A moving-coil meter with a linear scale needs an even magnetic field over its coil's whole swing. A pair of these parts, one on each pole of the magnet, makes that field: 4,000 a year.

Everything is measured from the coil's axis, through the magnet's centre. The magnet is a block, 10 mm long on the axis, 10 mm wide and 3 mm thick, with its poles on the large faces. A soft steel ring of 16 mm bore surrounds it. The coil's frame swings between, its inner sides 6.55 mm from the axis and its inner ends 5.8 mm either way along it. Each coil side is 2.6 mm wide, about 7 mm out, and swings 52° to both sides of the pole's centre line.

Two posts 2.8 mm thick run along the magnet's side edges, in its mid-plane, from 5.1 to 7.9 mm out. The part is bonded to the magnet.

An even field needs an even gap, so the outer face is an arc about the coil's axis. Its diameter of 11.8 mm leaves 2.1 mm to the ring all round and 0.65 mm to the coil's frame.

The flat that sits on the magnet lies 1.5 mm from the axis. The arc therefore reaches 75° to each side of the pole's centre. The coil's centre swings 52° and its half width adds about 11°, so it stays under the shoe with some 12° to spare at both stops.

The shoe is wider than the magnet and overhangs the posts, clear of them by 0.1 mm. At 10 mm long it matches the magnet and leaves 0.8 mm to the coil frame's ends.

It has one section throughout, so it is pressed along its length from iron-based powder and sintered. That gives a magnetically soft part with its arc ready to use.

CAD program (OpenSCAD, mm):

```openscad
// Pole shoe. Makes the field even over the coil's swing; the pair straddles the two posts beside the magnet.

$fn = 96;

MAGNET_L = 10;
MAGNET_T = 3;
SHOE_D = 11.8;

// A rectangle between limits.
module patch(x0, x1, y0, y1) {
    translate([x0, y0])
        square([x1 - x0, y1 - y0]);
}

linear_extrude(height = MAGNET_L, center = true)
    difference() {
        circle(d = SHOE_D);
        patch(-SHOE_D, SHOE_D, -SHOE_D, MAGNET_T / 2);
    }
```
